We need a cover that clamps a small flat DC motor to the back of a plastic gearbox and can be taken off again. From the gearbox's back face, the can extends 12.45 mm; it is 15.4 mm in diameter, cut to 9.2 mm over two flats. A 4 mm bearing boss, the shaft and two solder tabs 11 mm apart stick out behind it and must stay reachable. The gearbox is 20 mm wide. On each side, level with the motor's axis, it has a loop 3 mm deep whose opening runs from 10 to 11.35 mm from that axis and is 7.8 mm wide. A circuit board's edge lies 18.6 mm behind the back face. The motor's stall torque is 2.5 mN m, and 20,000 covers are needed a year.

The cover is a box with two latches, moulded in acetal, which springs back well after bending. It is as wide as the gearbox and 13.7 mm deep, which leaves 4.9 mm to the circuit board.

Its cavity follows the can's flats, so the motor cannot turn. The play is 0.18 mm at the mouth and tapers to about 0.05 mm at the floor. A slot of 13.2 by 4.6 mm in the back lets the boss and both tabs through.

Each latch is 7.5 mm wide and 0.8 mm thick, and its barb catches 0.4 mm behind the loop. An arm only as long as the loop would be stiff, so a 6 mm pocket behind it lengthens it to 9 mm. The strain is then 1.5 × 0.8 × 0.4/9² = 0.6%. The arm has 0.45 mm to bend inward, just more than it needs.

CAD program (FreeCAD, mm):

```python
"""Motor cap. The gearbox's back face lies at z = -13.7 and the motor's axis at x = 0, y = 20.75; the can extends toward -z."""

import math

import FreeCAD as App
import Part
from FreeCAD import Vector

FINE_DRAFT = 0.6
SHUT_DRAFT = 3.0  # where one half of a mould shuts on the other
BARB = 0.5
CASE_R, CASE_TOP, CASE_DEPTH, CASE_WALL, CAP_END, CAP_LOW = 10.0, 26.5, 13.7, 1.2, 27.4, 15.0
MOTOR_Y = 20.75
MOTOR_D = 15.4
MOTOR_FLAT = 9.2
LOOP_DEPTH = 3.0
CAP_ARM_HALF = 3.75
CAP_ARM_X = 11.25
CAP_ARM_T = 0.8


def rounded_rect(x0, x1, y0, y1, radius, z):
    up = Vector(0, 0, 1)
    return Part.Wire([
        Part.makeLine(Vector(x0 + radius, y0, z), Vector(x1 - radius, y0, z)),
        Part.makeCircle(radius, Vector(x1 - radius, y0 + radius, z), up, 270, 360),
        Part.makeLine(Vector(x1, y0 + radius, z), Vector(x1, y1 - radius, z)),
        Part.makeCircle(radius, Vector(x1 - radius, y1 - radius, z), up, 0, 90),
        Part.makeLine(Vector(x1 - radius, y1, z), Vector(x0 + radius, y1, z)),
        Part.makeCircle(radius, Vector(x0 + radius, y1 - radius, z), up, 90, 180),
        Part.makeLine(Vector(x0, y1 - radius, z), Vector(x0, y0 + radius, z)),
        Part.makeCircle(radius, Vector(x0 + radius, y0 + radius, z), up, 180, 270),
    ])


def drafted(x0, x1, y0, y1, z0, z1, draft):
    """The rectangle at z0, narrowing down toward z1."""
    inset = (z0 - z1) * math.tan(math.radians(draft))
    # the wedge narrows along its y, which is turned to -z
    wedge = Part.makeWedge(x0, -z0, y0, y0 + inset, x0 + inset, x1, -z1, y1, y1 - inset, x1 - inset)
    return wedge.rotated(Vector(0, 0, 0), Vector(1, 0, 0), -90)


def across_y(points, y0, y1):
    """An outline of x and z, from y0 to y1."""
    corners = [Vector(x, y0, z) for x, z in points]
    return Part.Face(Part.makePolygon(corners + corners[:1])).extrude(Vector(0, y1 - y0, 0))


def motor_pocket(z0, z1, play=0.0):
    radius, half = MOTOR_D / 2 + play, MOTOR_FLAT / 2 + play
    inset = (z0 - z1) * math.tan(math.radians(FINE_DRAFT))
    can = Part.makeCone(radius, radius - inset, z0 - z1, Vector(0, MOTOR_Y, z0), Vector(0, 0, -1))
    # keep the cone's seam on the side that the flats remove
    can = can.rotated(Vector(0, MOTOR_Y, 0), Vector(0, 0, 1), 90)
    return can.common(drafted(-10, 10, MOTOR_Y - half, MOTOR_Y + half, z0, z1, FINE_DRAFT))


CAP_CATCH = LOOP_DEPTH - CASE_DEPTH + 0.05


def cap_slit():
    """The slit beside one latch, where the can shows."""
    return drafted(-CASE_R + 1.4, -CASE_R + 3.4, MOTOR_Y, CASE_TOP + 1, -CASE_DEPTH, -CASE_DEPTH - 7, FINE_DRAFT)


CAP_LATCHES = [App.Placement(Vector(0, MOTOR_Y, 0), App.Rotation(Vector(0, 0, 1), angle)) for angle in (0, 180)]


def latch_relief():
    """The pocket behind a latch, which gives it the length to bend."""
    ends = drafted(0, 15, -CAP_ARM_HALF - 0.22, CAP_ARM_HALF + 0.22, -CASE_DEPTH, -CASE_DEPTH - 6, SHUT_DRAFT)
    return ends.common(drafted(CASE_R - 0.7, CAP_ARM_X - CAP_ARM_T, -5, 5, -CASE_DEPTH, -CASE_DEPTH - 6, FINE_DRAFT))


inner, tip = CAP_ARM_X - CAP_ARM_T, CAP_CATCH + 1.9
arm = [(CASE_R - 1, -CAP_END), (CAP_ARM_X - 0.18, -CAP_END), (CAP_ARM_X, CAP_CATCH), (CAP_ARM_X + BARB, CAP_CATCH), (CAP_ARM_X + BARB, CAP_CATCH + 0.4),
       (inner + 0.6, tip), (inner + 0.06, tip), (inner, -CASE_DEPTH), (CASE_R - 1, -CASE_DEPTH)]

inset = (CAP_END - CASE_DEPTH) * math.tan(math.radians(FINE_DRAFT))
cap = Part.makeLoft([
    rounded_rect(-CASE_R, CASE_R, CAP_LOW, CASE_TOP, 0.4, -CASE_DEPTH),
    rounded_rect(-CASE_R + inset, CASE_R - inset, CAP_LOW + inset, CASE_TOP - inset, 0.4 - inset, -CAP_END),
], True, True)

latch = across_y(arm, -5, 5).common(drafted(0, 15, -CAP_ARM_HALF, CAP_ARM_HALF, tip, -CAP_END, FINE_DRAFT))
relief = latch_relief()
cap = cap.multiFuse([latch.transformed(place.toMatrix()) for place in CAP_LATCHES]).removeSplitter()
for place in CAP_LATCHES:
    cap = cap.cut(relief.transformed(place.toMatrix()))

cap = cap.cut(motor_pocket(-CASE_DEPTH, CASE_WALL - CAP_END, 0.18))
opening = Part.Face(rounded_rect(-6.6, 6.6, MOTOR_Y - 2.3, MOTOR_Y + 2.3, 1, -CAP_END))
cap = cap.cut(opening.extrude(Vector(0, 0, CAP_END - CASE_DEPTH)))
cap = cap.cut(cap_slit())

result = cap.removeSplitter()
Part.show(result)
```
